Two plates, 16 mm apart inside, form the frame of an air gripper and bolt it to a robot. Take the plate's rear edge and centreline as datum. M4 countersunk screws, with heads 8.96 mm wide and 2.48 mm high, fix it to the cylinder's nose 5 mm ahead and 9.5 mm either side. Jaw pivots, with 5.47 mm ends 1.7 mm long and 7.6 mm screw heads outside, stand 41 mm ahead and 6.5 mm either side. The robot's four M4 screws come 14 and 27.5 mm ahead, 11.75 mm either side. A bronze shoe, 8 × 6.92 mm, travels with its centre from 9 to 24 mm ahead on the inside. It reaches 1.14 mm past the plate's inner face and presses sideways with 182 N. The plate may be 34 mm wide and 3 mm thick; 10,000 a year.

A flat outline with holes, 10,000 times a year, is a blanking job. The plate is S355, 47.5 × 30 × 2 mm, nickel-plated. At 2 mm it is 0.3 mm thicker than the pivots' ends, so their screws clamp it firmly.

The shoe runs in a milled groove 7 mm wide and 1.2 mm deep, which leaves a 0.8 mm floor. Its straight flanks are 23 mm long, the 15 mm travel plus the 8 mm shoe. The plate is located by its reamed 5.5 mm pivot holes during milling, so the groove lies midway between the jaws.

The countersunk heads are taller than the plate. The screw holes are therefore opened to 6.4 mm, and the heads' tips pass through into the nose.

The robot's screws use threads in the plate itself. With 2 mm of M4 that is under three turns, the price of a thin frame. The front corners are cut by 6 mm.

The part in FreeCAD (millimetres):

```python
"""Side plate."""

import FreeCAD as App
import Part
from FreeCAD import Vector

WIDTH = 30
BREAK = 0.3
PLATE_L, PLATE_T, PLATE_CUT, PLATE_CORNER = 47.5, 2, 6, 2
SCREW = 4
SCREW_X, SCREW_Y, SCREW_SINK_D = -5, 9.5, 9.2
SCREW_HOLE = 6.4
SCREW_MOUTH = 4.6
MOUNT_X, MOUNT_ALONG, MOUNT_ACROSS = -14, 13.5, 23.5  # four M4 mounting holes; their screws may stand 0.5 inside the plate
PIVOT_X, PIVOT_Y = -41, 6.5
GUIDE_X, GUIDE_RUN, GUIDE_W, GUIDE_DEPTH = -16.5, 23, 7, 1.2  # the shoe's groove in the inner face
PIVOT_HOLE = 5.5
MOUNT_HOLES = [(MOUNT_X - k * MOUNT_ALONG, side * MOUNT_ACROSS / 2) for k in (0, 1) for side in (-1, 1)]
SCREW_HOLES = [(SCREW_X, side * SCREW_Y) for side in (-1, 1)]
PIVOTS = [(PIVOT_X, side * PIVOT_Y) for side in (-1, 1)]


def plate_outline():
    """Corners (x, y, radius)."""
    side = [(0, WIDTH / 2, PLATE_CORNER), (PLATE_CUT - PLATE_L, WIDTH / 2, PLATE_CORNER / 2), (-PLATE_L, WIDTH / 2 - PLATE_CUT, PLATE_CORNER / 2)]
    return side + [(x, -y, r) for x, y, r in side[::-1]]


def drill(shape, holes, diameter):
    for x, y in holes:
        shape = shape.cut(Part.makeCylinder(diameter / 2, PLATE_T + 2, Vector(x, y, -1)))
    return shape


def countersink(shape, holes, diameter):
    """90 degree countersinks in the top face."""
    r = diameter / 2
    for x, y in holes:
        shape = shape.cut(Part.makeCone(0, r, r, Vector(x, y, PLATE_T - r)))
    return shape


corners = [Vector(x, y, 0) for x, y, radius in plate_outline()]
outline = Part.makePolygon(corners + corners[:1])
plate = Part.Face(outline).extrude(Vector(0, 0, PLATE_T))
for x, y, radius in plate_outline():
    middle = Vector(x, y, PLATE_T / 2)
    plate = plate.makeFillet(radius, [e for e in plate.Edges if e.CenterOfMass.distanceToPoint(middle) < 0.01])

plate = drill(plate, PIVOTS, PIVOT_HOLE)
plate = countersink(drill(plate, SCREW_HOLES, SCREW_HOLE), SCREW_HOLES, SCREW_SINK_D)
plate = countersink(drill(plate, MOUNT_HOLES, SCREW), MOUNT_HOLES, SCREW_MOUTH)

x0, x1, r = GUIDE_X - GUIDE_RUN / 2, GUIDE_X + GUIDE_RUN / 2, GUIDE_W / 2
guide = Part.Wire([
    Part.LineSegment(Vector(x0, -r, 0), Vector(x1, -r, 0)).toShape(),
    Part.Arc(Vector(x1, -r, 0), Vector(x1 + r, 0, 0), Vector(x1, r, 0)).toShape(),
    Part.LineSegment(Vector(x1, r, 0), Vector(x0, r, 0)).toShape(),
    Part.Arc(Vector(x0, r, 0), Vector(x0 - r, 0, 0), Vector(x0, -r, 0)).toShape(),
])
plate = plate.cut(Part.Face(guide).extrude(Vector(0, 0, GUIDE_DEPTH)))

guide_rim = [
    e for e in plate.Edges
    if abs(e.CenterOfMass.z) < 0.01
    and abs(e.CenterOfMass.x - GUIDE_X) < (GUIDE_RUN + GUIDE_W) / 2
    and abs(e.CenterOfMass.y) < GUIDE_W / 2 + 0.01
]
plate = plate.makeChamfer(BREAK, guide_rim)

result = plate
Part.show(result)
```
